A cleaning robot's clean-water tank is filled by hose through a short neck on its sloping rear wall. The neck must stay watertight for the life of the tank.
- Tank: polyethylene, 5 mm wall, with a 50 mm round hole square to the wall.
- Closure: a push-on rubber cap for a 50 mm outside diameter. It grips the outer 19 mm of the neck and is pulled off by hand at every fill.
- Filling hose: up to 30 mm across, with room beside it for air to escape.
- Contents: cold water, sometimes with detergent.
- Space outside the wall: up to 40 mm.
- Needed: 300 a year.

The joint to the tank decides the material. HDPE welds to a polyethylene tank with hot air, so there is no seal to age. Pipe of 50 mm is stock, and a square saw cut at each end finishes the piece; a mould would bring nothing at 300 a year.

The neck is 35 mm long. It stands 25 mm outside the wall: 19 mm for the cap and 6 mm left free for the weld bead. The other 10 mm pass through the 5 mm wall and end 5 mm inside. The pipe's wall is 3 mm, which leaves a 44 mm bore. A 30 mm hose goes in with 14 mm to spare for the air.

CAD program (FreeCAD, mm):

```python
"""Filler neck."""

import FreeCAD as App
import Part
from FreeCAD import Vector

PIPE_WALL = 3

d, length, outside = 50, 35, 25  # diameter, length, outside

base = Vector(0, 0, outside - length)
tube = Part.makeCylinder(d / 2, length, base)
bore = Part.makeCylinder(d / 2 - PIPE_WALL, length, base)

result = tube.cut(bore)
Part.show(result)
```
